A toy car's motor bracket comes up through the deck. This part slides in from the side and stops it from dropping out. Datum: the car's centre line on the deck, X outward, Y forward from the middle of the bracket's window.

- Bracket: outer face at X 37, 3 mm thick, window 10.3 wide, its top 3.3 to 3.7 above the deck.
- Rubber band, 2 wide, at X 44.8: it crosses over the part, goes down at Y ±11.7 and pulls 3 N on each side. It must not slip off.
- Battery tray: floor 3.3 above the deck; a round foot, 6 across, comes down at X 20, Y 0.
- A brace's tenon stands beside it, Y -16.5 to -13.5, out to X 41.7.
- The tyre begins at X 55.
- A child fits it by hand. Needed: 6,000 a year.

The part lies flat under the tray and works as a bolt, so I cut it by laser from 3 mm MDF. Sheet that comes 0.2 mm too thick still fits through the window and under the tray's floor.

The neck is 10 mm wide and passes the window with 0.3 mm of play. Further out it widens to 12 mm, and these shoulders stop against the bracket, so it can't be pushed in too far. A 6.6 mm hole takes the tray's foot, which keeps the key from sliding out again without a screw of its own. The neck runs on past the hole and leaves 2.7 mm of material at the tip.

The head is a crossbar 27 mm long. It starts at X 41.9, just outside the brace's tenon. A notch at each end, 2.3 wide and 1.8 deep, holds the band at its span of 23.4 mm. The tip's corners are chamfered by 1 mm to find the window.

The model, in CadQuery:

```python
"""Bracket key. X outward from the car's centre line."""

import cadquery as cq

SIDES = (-1, 1)  # left, right
SHEET = 3
PLAY = 0.3  # of a tab in its slot
BRACKET_X = 37  # outer face, where the gearbox seats
KEY_Y = 2.5
KEY_STEM_W, KEY_HEAD_L, KEY_HEAD_IN, KEY_HEAD_OUT = 12, 27, 41.9, 47.5
KEY_NECK_W = 10  # in the bracket's window
BAND_X = 44.8
BAND_W = 2
BAND_SPAN = 23.4
FOOT_D = 6
FEET = [(s * 20, y) for y in (KEY_Y, 57.8) for s in SIDES]

foot_x = FEET[1][0]
tip = foot_x - FOOT_D
stem_x = BRACKET_X + PLAY / 2

neck = (
    cq.Workplane(origin=(tip, 0, 0))
    .box(KEY_HEAD_IN - tip, KEY_NECK_W, SHEET, centered=(False, True, False))
    .edges("|Z and <X")
    .chamfer(1)
)
stem = cq.Workplane(origin=(stem_x, 0, 0)).box(
    KEY_HEAD_IN - stem_x, KEY_STEM_W, SHEET, centered=(False, True, False)
)  # its shoulders stop on the bracket
head = cq.Workplane(origin=(KEY_HEAD_IN, 0, 0)).box(
    KEY_HEAD_OUT - KEY_HEAD_IN, KEY_HEAD_L, SHEET, centered=(False, True, False)
)
band_notches = (
    cq.Workplane()
    .pushPoints([(BAND_X, s * KEY_HEAD_L / 2) for s in SIDES])
    .rect(BAND_W + PLAY, KEY_HEAD_L - BAND_SPAN)
    .extrude(SHEET)
)
# a foot of the battery tray locks the key
foot_hole = cq.Workplane().center(foot_x, 0).circle(FOOT_D / 2 + PLAY).extrude(SHEET)

result = neck.union(stem).union(head).cut(band_notches).cut(foot_hole)
```
